A flexible cover is needed for the wiring behind a vehicle charging inlet. Datum: the rear end of the inlet's barrel, rearwards positive.
- Barrel: 71 mm across, with a bead 72.6 mm across in its last 3 mm. A drain fitting leaves it free only from -15.5 mm.
- A 9 mm wide clamp band sits from -12.5 to -3.5 mm and must not wander.
- Inside: wiring parts reach radius 27.1 at 9 mm and taper to 17.4 at 52 mm, with a lamp lead above them out to radius 31.3 at 6 mm. A cable clamp reaches radius 16.2 from 52 to 62 mm.
- Exit: a 15 mm cable on the axis and a 3.5 mm lead 9.5 mm above it, both closed against splash.
- It passes an 80 mm panel opening and ends before 118 mm.
- A workshop pulls it back for repairs.
- -30 to +50 °C, road spray; 20,000 a year.

EPDM stands weather and cold and stretches enough to be pulled back. Moulded over a core, the boot has to be blown off it, so the wall is an even 2 mm along the body.

The front bore is 0.6 mm under the barrel's diameter and has a groove for its bead. Outside, ridges 1.2 mm high flank the clamp's seat and keep the band in place. They make the boot 77.4 mm across, which passes the opening.

Behind the barrel it narrows in eight steps, from 77.4 to 25 mm across, keeping clear of the wiring parts and the cable clamp. It starts at -15 mm and ends at 102 mm, 117 mm in all.

The last 8 mm are a thick neck. Its 13.8 mm bore grips the 15 mm cable; a separate 3.2 mm hole grips the lead. About 1 mm of rubber is left between the two, so the lead must be threaded with care.

The part in CadQuery (millimetres):

```python
"""Boot. The barrel's rear end, the brief's datum, is at z = -47; rearwards is -z, and +y is up."""

import cadquery as cq

BARREL_R = 35.5
BARREL_END_Z = -47
HOSE_BEAD = 0.8
HOSE_BEAD_L = 3
BOOT_WALL = 2
BOOT_Z = -32
BEAD = 1.2
RISER = 4
CLAMP_Z = -34.5
CLAMP_W = 9
BOOT_END_Z = -149
HOSE_SEAT = [(BARREL_R, BARREL_END_Z + HOSE_BEAD_L), (BARREL_R + HOSE_BEAD, BARREL_END_Z + HOSE_BEAD_L - HOSE_BEAD, 0.6),
             (BARREL_R, BARREL_END_Z)]  # a bead behind the band keeps the boot on the barrel
STEPS = [(34 - 2.8 * k, -55 - 11 * k) for k in range(6)] + [(16, -129), (12.5, BOOT_END_Z)]  # radius, end
BOOT_GRIP = 0.3
NECK_BORE = 13.8
NECK_L = 8
LEAD_BORE = 3.2
LEAD_Y = 9.5


def profile(*corners):
    """A section in the XZ plane from corners (r, z), or (r, z, radius) where rounded."""
    points = [c[:2] for c in corners]
    s = cq.Sketch().polygon(points + points[:1])
    for c in corners:
        if len(c) == 3:
            s = s.reset().vertices(cq.selectors.NearestToPointSelector((c[0], c[1], 0))).fillet(c[2])
    return s.reset()


seat_r, band_end = BARREL_R + BOOT_WALL, CLAMP_Z - CLAMP_W
outside = [(seat_r + BEAD, BOOT_Z, 0.6), (seat_r + BEAD, CLAMP_Z + 0.5, 0.6), (seat_r, CLAMP_Z + 0.1), (seat_r, band_end - 0.1),
           (seat_r + BEAD, band_end - 0.5, 0.8), (seat_r + BEAD, BARREL_END_Z - 0.5, 2)]
inside, start = [(r - BOOT_GRIP, *rest) for r, *rest in [(BARREL_R, BOOT_Z), *HOSE_SEAT]], BARREL_END_Z
for r, end in STEPS:
    outside += [(r, start - RISER, 2), (r, end, 2)]
    inside += [(r - BOOT_WALL, start - RISER + 1), (r - BOOT_WALL, end + 1)]
    start = end
# The neck seals on the cable and on the lamp lead
inside[-1:] = [(r - BOOT_WALL, end + 2 * NECK_L), (NECK_BORE / 2, end + NECK_L), (NECK_BORE / 2, end)]

boot = cq.Workplane("XZ").placeSketch(profile(*inside, *outside[::-1])).revolve(360, (0, 0, 0), (0, 1, 0))
lead = cq.Workplane("XY", origin=(0, LEAD_Y, BOOT_END_Z)).circle(LEAD_BORE / 2).extrude(3 * NECK_L)

result = boot.cut(lead)
```
